- Hold an optical sensor beside a splash cover, above a wet polishing pad.
- Datum: cover's side face, on the line of its two M3 threads; heights down from its mounting face.
- Cover: slot 8 mm deep in the mounting face, under a flat arm, from 6.2 in front of the line to 16.2 behind; mouth rounded 6 at the front; runs at least 37 in, then opens into the cover's hollow. Threads 7 and 25 in, 6.5 deep.
- Sensor: board 26 mm outward by 25, corner radius 3, 4.5 high with screws, centred 17 out; M3 screws 17 apart across the line; view 16 outward by 7, round-ended. Its 3 mm lead leaves 10.5 behind the line, into the slot.
- A shield plate passes 19 mm down, over the first 6.5 outward.
- Reach: at most 40.
- Load: 200 N upward at the tip.
- Slurry, pH 11, must not creep over the view or collect round the board.
- 200 pieces yearly.

The slot invites a tongue: 32 x 22 x 7.8 mm, which leaves 0.2 mm for coats at each flank and under the arm. Counterbores sink the cap screws below its face. The 200 N push, 34 mm out, pulls the outer screw with about 200 x 66 / 25 = 530 N, roughly half an M3's preload.

The board drops into a 27 x 26 x 5 mm pocket from above, so it cannot fall on the pad. Under it 10.5 mm of metal remains, enough for blind threads. One groove drains the pocket through the nose; the lead's groove is 1.5 mm shallower, so water takes the drain first.

Below, the 18 x 8 mm window opens into a channel sunk 3 mm between rails, where liquid creeping in from the sides drips off before it reaches the view. With open ends, slurry running down the nose, the drain's included, would meet no step in the last 4.9 mm to the window. So both ends are closed down to the level of the rails, with a 2 mm wall at the nose and a 4 mm wall at the cover. The board sits on an EPDM gasket round the window, 0.5 mm thick and 2.5 mm wide, or slurry would seep under it from the pocket. Board and gasket together just fill the pocket's 5 mm, and the gasket passes the screws by 0.5 mm. At 18.5 mm high, the body clears the shield plate by 0.3 mm.

I mill it from 6061-T6 bar in two vise set-ups, the undercut nose with a 14° dovetail cutter, then anodise it and coat it with PTFE.

The part in CadQuery (millimetres):

```python
"""Sensor holder, drawn upside down.

The origin is on the cover's side face and the line of its threads, 0.2 below the mounting face.
x runs into the cover, y to the rear, z down towards the pad.
"""

from math import radians, tan
import cadquery as cq

HOLDER_L = 34
HOLDER_W = 32
HOLDER_H = 18.5
NOSE_ANGLE = 14
HOOD_W, HOOD_H, ROOT_R, TIP_R = 33, 6, 6, 1
CHANNEL_W, CHANNEL_H, CHANNEL_R = 23, 3, 3
NOSE_T, ROOT_T = 2, 4  # walls that close the channel, at the nose and at the cover
WINDOW_X, WINDOW_L, WINDOW_W = -17, 18, 8
HOOD_Z = HOLDER_H - HOOD_H
NOSE_X = -HOLDER_L + HOOD_Z * tan(radians(NOSE_ANGLE))
TONGUE_L, TONGUE_W, SLOT_H = 32, 22, 8
PLAY = 0.2  # room for the coats, at each flank and at the mounting face
TONGUE_T = SLOT_H - PLAY
BOLT_PITCH = 18
BOLT_GRIP = 4.5
BOLT_HOLE_D, COUNTERBORE_D = 3.6, 6.5  # for ISO 4762 M3
BOLT_XS = [(TONGUE_L - BOLT_PITCH) / 2, (TONGUE_L + BOLT_PITCH) / 2]
SENSOR_L, SENSOR_W, SENSOR_H, SENSOR_R, SENSOR_PITCH = 27, 26, 5, 3, 17  # pocket with two M3 threads
GROOVE_W, GROOVE_H = 5, 3.5  # takes a lead of 3 along the tongue into the cover
GROOVE_Y = (SENSOR_W - GROOVE_W) / 2
THREAD_D = 3
CORE_D = 2.5
THREAD_H = 6.5
DRILL_H = 9
SENSOR_HOLES_AT = [(side * SENSOR_PITCH / 2, 0) for side in (-1, 1)]
FROM_RIGHT = (False, True, False)


def holder_body():
    """The holder's body, square at the root, and the tongue that continues its rear side."""
    half, flank = HOLDER_W / 2, HOLDER_W / 2 - TONGUE_W
    return (
        cq.Workplane("XY")
        .polyline([(-HOLDER_L, -half), (0, -half), (0, flank), (TONGUE_L, flank), (TONGUE_L, half), (-HOLDER_L, half)])
        .close()
        .extrude(HOOD_Z)
        .edges(cq.selectors.NearestToPointSelector((0, flank, HOOD_Z / 2)))
        .fillet(ROOT_R)
        .edges("|Z and (<X or >X)")
        .fillet(TIP_R)
    )


def hood():
    """The outside of the hood, well rounded at the root."""
    return (
        cq.Workplane("XY", origin=(-HOLDER_L / 2, 0, HOOD_Z))
        .rect(HOLDER_L, HOOD_W)
        .extrude(HOOD_H)
        .edges("|Z and >X")
        .fillet(ROOT_R)
        .edges("|Z and <X")
        .fillet(TIP_R)
    )


def fork():
    """The opening between the rails, beyond the holder's nose."""
    return (
        cq.Workplane("XY", origin=(NOSE_X - CHANNEL_W / 4, 0, HOOD_Z))
        .rect(CHANNEL_W / 2, CHANNEL_W)
        .extrude(HOOD_H)
        .edges("|Z")
        .fillet(CHANNEL_R)
    )


def channel():
    """The sunken floor between the rails, walled at both ends so that slurry drips off all round."""
    start, end = NOSE_X + NOSE_T, -ROOT_T
    return (
        cq.Workplane("XY", origin=((start + end) / 2, 0, HOLDER_H - CHANNEL_H))
        .rect(end - start, CHANNEL_W)
        .extrude(CHANNEL_H)
        .edges("|Z")
        .fillet(CHANNEL_R)
    )


def window():
    """The opening through which the sensor sees the pad."""
    return cq.Workplane("XY", origin=(WINDOW_X, 0, 0)).slot2D(WINDOW_L, WINDOW_W).extrude(HOLDER_H)


def sensor_pocket():
    """The room for the sensor board, which is screwed to its floor on a 0.5 gasket and shuts the window."""
    return (
        cq.Workplane("XY", origin=(WINDOW_X, 0, 0))
        .rect(SENSOR_L, SENSOR_W)
        .extrude(SENSOR_H)
        .edges("|Z")
        .fillet(SENSOR_R)
    )


holder = holder_body()

# Step down to the tongue
holder = holder.cut(
    cq.Workplane("XY", origin=(0, 0, TONGUE_T)).box(TONGUE_L, HOLDER_W, HOOD_Z, centered=(False, True, False))
)

# Sloping nose
holder = holder.cut(
    cq.Workplane("XZ")
    .polyline([(-HOLDER_L, 0), (NOSE_X, HOOD_Z), (-HOLDER_L, HOOD_Z)])
    .close()
    .extrude(HOLDER_W, both=True)
)

# Hood, whose two rails reach past the nose
holder = holder.union(hood().cut(fork()))
holder = holder.cut(channel()).cut(window()).cut(sensor_pocket())

# Groove for the lead, and a deeper one that drains the pocket through the nose
holder = holder.cut(
    cq.Workplane("XY", origin=(WINDOW_X, GROOVE_Y, 0)).box(
        TONGUE_L - WINDOW_X, GROOVE_W, GROOVE_H, centered=(False, True, False)
    )
)
holder = holder.cut(
    cq.Workplane("XY", origin=(WINDOW_X - HOLDER_L, 0, 0)).box(
        HOLDER_L, GROOVE_W, SENSOR_H, centered=FROM_RIGHT
    )
)

# Drilled from the z = 0 side, the top in service: local x runs along y, local y along x
holder = (
    holder.copyWorkplane(cq.Workplane("YX", origin=(WINDOW_X, 0, SENSOR_H)))
    .pushPoints(SENSOR_HOLES_AT)
    .hole(THREAD_D, THREAD_H)
    .pushPoints(SENSOR_HOLES_AT)
    .hole(CORE_D, DRILL_H)
)
holder = (
    holder.copyWorkplane(cq.Workplane("YX"))
    .pushPoints([(0, x) for x in BOLT_XS])
    .cboreHole(BOLT_HOLE_D, COUNTERBORE_D, TONGUE_T - BOLT_GRIP)
)

result = holder
```
